To tighten a toothed belt in a robot's elbow, a fitter turns an M4 screw that pushes the motor along its slots by way of a locking screw's head, and this small part holds that M4 screw. The locking head is Ø8.5 and stands 1 to 6 mm above a flat plate. From its centre, with y toward the driven pulley and x away from the belt, the plate has M3 threads at (7.5, 13.75) and (15, 13.75), and the back of the belt runs at x = −4.8, from 8.5 to 17.5 mm above the plate, with room to drift 0.5 mm up or down between its pulley's flanges. The push is about 200 N, the motor moves 1.5 mm either way, the space is dry and covered, and 300 are needed per year.

All that is needed is a thread at the right height, firmly held. A 24 mm length sawn from 8 mm bright square bar in C45 gives it, with three drilled holes and no milling.

The M4 thread runs right through the bar, 4 mm above the plate, so the screw meets the locking head near the middle of its height. It has 8 mm of thread, ample for 200 N.

The thread is in line with the locking head, so the motor is pushed straight along its slot. The two M3 screws are both on the side away from the belt, where there is room for their heads. On the belt's side the block ends 4.5 mm from the thread's axis, which keeps it just clear of the belt's back. The M3 screws have 0.2 mm of play each way in their holes. Shifted and twisted within it, the block's corner can come 0.29 mm nearer, which is all of that 0.3 mm gap, and the belt, which runs 0.5 mm higher than the block's top, can drift down level with it. So the block is pressed away from the belt while the M3 screws are tightened, which makes the gap 0.3 + 0.2 = 0.5 mm.

The model, in build123d:

```python
"""Tensioner. The origin is on the plate, under the middle of the M4 thread, 13.75 mm from the locking head's centre toward the driven pulley; x points away from the belt, y toward that pulley."""

import math
from functools import cache
from typing import NamedTuple
from build123d import *

LEAD = 0.5  # lead-in chamfer of bores and spigots
POINT = 140  # drill point, degrees
PITCH = {3: 0.5, 4: 0.7, 5: 0.8, 6: 1, 8: 1.25, 10: 1.5, 12: 1.75, 14: 2, 16: 2}
CLEAR = {3: 3.4, 4: 4.5, 5: 5.5, 6: 6.6, 8: 9, 10: 11, 12: 13.5, 14: 15.5, 16: 18}
SUB = Mode.SUBTRACT


def oblong(u0, u1, v0, v1, r=0):
    return [(u0, v0, r), (u1, v0, r), (u1, v1, r), (u0, v1, r)]


def level(z, way=1, x=0, y=0):
    """A plane that looks up (1) or down (-1)."""
    return Plane((x, y, z), (1, 0, 0), (0, 0, way))


def side(y, way, x=0, z=0):
    """A plane that looks along y, with u along x."""
    return Plane((x, y, z), (1, 0, 0), (0, way, 0))


def outline(points, plane=Plane.XY):
    """A face within corners (u, v), or (u, v, radius) where they are rounded."""
    corners, ends, edges = [Vector(*p[:2]) for p in points], [], []
    for k, p in enumerate(points):
        at, r = corners[k], p[2] if len(p) > 2 else 0
        a, b = (corners[k - 1] - at).normalized(), (corners[(k + 1) % len(points)] - at).normalized()
        half = math.radians(a.get_angle(b)) / 2
        ends.append((at + a * (r / math.tan(half)), at + (a + b).normalized() * (r / math.sin(half) - r), at + b * (r / math.tan(half))) if r else (at, None, at))
    for (start, middle, end), following in zip(ends, ends[1:] + ends[:1]):
        if middle is not None:
            edges.append(Edge.make_three_point_arc(start, middle, end))
        if (following[0] - end).length > 1e-6:
            edges.append(Edge.make_line(end, following[0]))
    face = Face(Wire(edges))
    return plane.location * (face if face.normal_at().Z > 0 else -face)


def disc(d, plane=Plane.XY, at=(0, 0)):
    return plane.location * Pos(*at) * Face(Wire.make_circle(d / 2))


def spin(profile, plane=Plane.XY, mode=Mode.ADD):
    """Revolves corners (radius, height) about the plane's normal."""
    return revolve(outline(profile, Plane(plane.origin, plane.x_dir, -plane.y_dir)), Axis(plane.origin, plane.z_dir), mode=mode)


def pad(sketch, plane, start, end, mode=Mode.ADD):
    """Extrudes corners, or a circle of that diameter, between two heights over the plane."""
    at = plane.offset(start)
    return extrude(outline(sketch, at) if isinstance(sketch, list) else disc(sketch, at), end - start, plane.z_dir, mode=mode)


class Flat(NamedTuple):
    """A face: all that stands over it, within the sketch and outside the island's diameter, is cut away."""
    plane: Plane
    sketch: list | float
    height: float
    island: float = 0


class Bore(NamedTuple):
    """Steps (diameter, depth); fits: the diameters that are H7, with a lead-in at each mouth."""
    plane: Plane
    steps: list
    fits: tuple = ()


class Groove(NamedTuple):
    """A face groove for an O-ring."""
    plane: Plane
    bore: float
    cord: float

    width = property(lambda self: self.cord * 1.4)
    depth = property(lambda self: self.cord * 0.8)


class Holes(NamedTuple):
    """Equal holes: "clear", "tap" or "ream"; seat: (diameter, height) of a spot face or counterbore whose floor is the plane."""
    plane: Plane
    at: list
    d: float
    depth: float
    kind: str = "clear"
    through: bool = False
    seat: tuple = ()
    pitch: float = 0

    @property
    def drill(self):
        return self.d - 0.15 if self.kind == "ream" else round(self.d - self.pitch, 2)

    @property
    def drill_depth(self):
        return self.depth if self.through else self.depth + (0.6 if self.kind == "ream" else 3 * self.pitch)

    def places(self, lift=0.0):
        return [self.plane.location * Pos(u, v, lift) for u, v in self.at]


def clearance(plane, at, m, depth, seat=()):
    return Holes(plane, at, CLEAR[m], depth, "clear", True, seat)


def tapped(plane, at, m, depth, through=False, seat=(), pitch=0):
    return Holes(plane, at, m, depth, "tap", through, seat, pitch or PITCH[m])


def machine(*features):
    """Cuts features into the part that is being built."""
    for f in features:
        if isinstance(f, Flat):
            face = outline(f.sketch, f.plane) if isinstance(f.sketch, list) else disc(f.sketch, f.plane)
            extrude(face.cut(disc(f.island, f.plane)).faces() if f.island else face, f.height, f.plane.z_dir, mode=SUB)
        elif isinstance(f, Groove):
            spin(oblong(f.bore / 2, f.bore / 2 + f.width, -f.depth, 0), f.plane, SUB)
        elif isinstance(f, Bore):
            profile, top = [(0, 0)], 0
            for d, depth in f.steps:
                profile += [(d / 2 + LEAD, -top), (d / 2, -top - LEAD)] if d in f.fits else [(d / 2, -top)]
                profile, top = profile + [(d / 2, -depth)], depth
            spin(profile + [(0, -top)], f.plane, SUB)
        else:
            profile = [(0, f.seat[1]), (f.seat[0] / 2, f.seat[1]), (f.seat[0] / 2, 0)] if f.seat else [(0, 0)]
            profile += [(f.d / 2, 0), (f.d / 2, -f.depth if f.kind == "tap" else -f.drill_depth)]
            if f.kind == "tap" and not f.through:
                profile += [(f.drill / 2, -f.depth), (f.drill / 2, -f.drill_depth)]
            profile += [(0, -f.drill_depth - (0 if f.through else f.drill / 2 / math.tan(math.radians(POINT / 2))))]
            hole = spin(profile, mode=Mode.PRIVATE)
            add([place * hole for place in f.places()], mode=SUB)


TENSIONER_THICK = 8
TENSIONER_OUTLINE = oblong(-4.5, 19.5, -4, 4)
TENSIONER_BOLTS = clearance(level(TENSIONER_THICK), [(7.5, 0), (15, 0)], 3, TENSIONER_THICK)
TENSIONER_THREAD = tapped(side(4, 1, z=TENSIONER_THICK / 2), [(0, 0)], 4, 8, True)


@cache
def make_tensioner():
    with BuildPart() as block:
        pad(TENSIONER_OUTLINE, Plane.XY, 0, TENSIONER_THICK)
        machine(TENSIONER_BOLTS, TENSIONER_THREAD)
    return block.part


result = make_tensioner()
```
